- Carriage plate that lifts a vacuum valve's gate and backs it when shut. 60 a year.
- Datums: the plate's centre and the plane of its axles.
- Axles: 12 mm, horizontal, 110 mm above and below centre. Each carries a 15 mm wide wheel centred 208 mm out, is put in from the side and is held by a circlip at its inner end.
- Toggles: 12 mm thick eyes, 11 mm in radius, on the axles 155 mm out, with a 0.5 mm washer on each side. Each pushes back with 5.8 kN. Give at the toggles loosens the gate seal.
- Side rollers: 28 mm, at ±187 and ±70 mm, on 12 mm shoulder screws with M10 threads. Their rear faces are 11.7 mm ahead of the axles. They run between rails 404 mm apart.
- Lifting lug: 60 × 30 mm, centred 11 mm below centre, its back 8 mm ahead of the axles, with two M8 threads 46 mm apart. It takes 4 kN vertically and, as its link leans, 1.5 kN sideways.
- Rear wall: 28 mm behind the axles.
- 1e-8 mbar, 150 °C.

Stiffness governs, because any give here takes squeeze from the gate seal. The plate is 304L, plasma cut and milled, with the axle holes reamed.

- **Thickness:** 28 mm. The toggle slots are 22.5 mm deep, which clears the eyes by 0.5 mm and leaves a 5.5 mm floor.
- **Bending:** the wheels stand 53 mm outside the toggles, so the plate carries 4 × 5,800 × 53 / 2 = 615,000 N·mm. With 170 mm of height left across the middle, the toggles give 615,000 × 310 / (2 × 200,000 × 311,000) × 53 = 0.08 mm.
- **Windows:** two, 274 × 70 mm. They take out weight and let a fitter reach the circlips at the axles' inner ends.
- **Width:** 400 mm leaves 2 mm to each rail. The rollers touch after 1 mm, so the plate never rubs.
- **Lug pocket:** 3 mm deep and 30.1 mm high. Its edge takes the 4 kN, 4,000 / (60 × 3) = 22 MPa, so the screws need not carry it in shear. The pocket leaves 8 mm free at each end of the lug, so the screws' grip holds the 1.5 kN sideways: tightened to 12 kN each, at a friction of 0.15, they hold 2 × 12,000 × 0.15 = 3,600 N.
- **Roller seats:** 12 mm counterbores, 3.6 mm deep, locate the shoulders.

CAD program (build123d, mm):

```python
"""Strongback. Its front face lies on z = 0."""

from build123d import *

EDGE = 0.5
END_PLAY = 0.2
EYE_PLAY, POCKET_PLAY = 0.4, 0.1  # at each side of an eye, as the toggles keep their plate's rolled faces; of the lug in its pocket
BODY_W = 460
CAVITY = 110
LIP_H, TRACK_T, TRACK_GAP = 28, 12, 2  # how far the rails reach in from the body's outer sides; the wheels' track and its gap to the rear wall
TRACK_Y = CAVITY / 2 - TRACK_GAP - TRACK_T
CLEAR = {3: 3.4, 4: 4.5, 5: 5.5, 8: 9, 10: 11}  # clearance holes
SINK = {5: (9.5, 6), 8: (15, 9)}  # counterbores: diameter and depth
PIN_D = 12
EYE_T = 12
WASHER_T = 0.5
SIDE = WASHER_T + END_PLAY
SLOT_W = EYE_T + 2 * (WASHER_T + EYE_PLAY)
TOGGLE_X = 155
TOGGLE_Z = 110
TOGGLE_R = 11
TOGGLE_SLOT_L = 46
CORNER_R = 6.5
BACK_W, BACK_H, BACK_T, BACK_Y, BACK_R = 400, 310, 28, 16, 20
WINDOW_W, WINDOW_H, WINDOW_Z, WINDOW_R = 274, 70, 95, 10
WHEEL_D, WHEEL_T, ROLLER_Z, SHOULDER_L = 28, 15, 70, 20
RAIL_PLAY = 1
LUG_Z = 20
LUG_NECK = 16
LUG_H = 30
BLOCK_W = 60
BLOCK_SCREWS = 46
KEY_DEPTH, KEY_R = 3, 8  # the lug sits in a pocket of the strongback
AXLE_Y = TRACK_Y - WHEEL_D / 2
BACK_SLOT_DEPTH = AXLE_Y - BACK_Y + TOGGLE_R + EDGE
KEY_L, KEY_W, KEY_Z = BLOCK_W + 2 * KEY_R, LUG_H + POCKET_PLAY, LUG_Z - LUG_NECK - LUG_H / 2
ROLLER_X = BODY_W / 2 - LIP_H - RAIL_PLAY - WHEEL_D / 2
ROLLER_SINK = SHOULDER_L - WHEEL_T - 2 * SIDE

with BuildPart() as back:
    with BuildSketch():
        RectangleRounded(BACK_W, BACK_H, BACK_R)
        with GridLocations(0, 2 * WINDOW_Z, 1, 2):
            RectangleRounded(WINDOW_W, WINDOW_H, WINDOW_R, mode=Mode.SUBTRACT)
    extrude(amount=-BACK_T)
    with BuildSketch(), GridLocations(2 * TOGGLE_X, 2 * TOGGLE_Z, 2, 2):
        RectangleRounded(SLOT_W, TOGGLE_SLOT_L, CORNER_R)
    extrude(amount=-BACK_SLOT_DEPTH, mode=Mode.SUBTRACT)
    with BuildSketch(), Locations((0, KEY_Z)):
        RectangleRounded(KEY_L, KEY_W, KEY_R)
    extrude(amount=-KEY_DEPTH, mode=Mode.SUBTRACT)
    with Locations((0, 0, BACK_Y - AXLE_Y)), GridLocations(0, 2 * TOGGLE_Z, 1, 2):
        Cylinder(PIN_D / 2, BACK_W, rotation=(0, 90, 0), mode=Mode.SUBTRACT)
    with GridLocations(2 * ROLLER_X, 2 * ROLLER_Z, 2, 2):
        CounterBoreHole(10 / 2, PIN_D / 2, ROLLER_SINK)
    with Locations(Pos(0, KEY_Z, -BACK_T) * Rot(0, 180, 0)), GridLocations(BLOCK_SCREWS, 0, 2, 1):
        CounterBoreHole(CLEAR[8] / 2, SINK[8][0] / 2, SINK[8][1])

result = back.part
```
